A robot arm's cast base is open underneath, where its first motor goes in, and this part closes that opening against dust and hands in a dry workshop; it carries only its own weight. It sits in a recess 5 mm deep from the standing face, whose outline is a 168 mm circle about the vertical axis joined to a tail 114 mm wide that ends 88 mm behind the axis with 6 mm corners, and four M4 threads in the recess lie 56 mm ahead of the axis and 56 mm to each side, and 42 mm behind it and 68 mm to each side. The motor ends only 1 mm above the seat, nothing may touch the floor below, and we need 300 a year.

There is 1 mm above the seat and 5 mm below it, so the plate is flat, with no ribs or flanges. It is laser-cut from 2 mm DC01 steel and zinc-plated against workshop damp.

The outline follows the recess with 0.5 mm of play all round. That lets it drop in past cutting and milling scatter.

Four 4.5 mm holes take M4 button screws. The plate's underside lies 3 mm above the floor and the heads are 2.2 mm high, so they clear it by 0.8 mm without being sunk.

The model, in CadQuery:

```python
"""Bottom plate, the way up it is fitted: its underside is on z = 0, 3 mm above the standing face. The base's vertical axis is z, and the tail points to -x."""

import cadquery as cq

M4_CLEAR = 4.5
BOTTOM_T = 2
BOTTOM_R = 84
BOTTOM_TAIL = (-88, 57)
BOTTOM_SCREWS = [(56, 56), (56, -56), (-42, 68), (-42, -68)]
PLAY = 0.5

rear = BOTTOM_TAIL[0] + PLAY
half = BOTTOM_TAIL[1] - PLAY

tail = (
    cq.Workplane("XY")
    .box(-rear, 2 * half, BOTTOM_T, centered=(False, True, False))
    .translate((rear, 0, 0))
    .edges("|Z and <X")
    .fillet(6)
)

plate = (
    cq.Workplane("XY")
    .circle(BOTTOM_R - PLAY)
    .extrude(BOTTOM_T)
    .union(tail)
    .faces(">Z")
    .workplane(origin=(0, 0, 0))
    .pushPoints(BOTTOM_SCREWS)
    .hole(M4_CLEAR)
)

result = plate
```
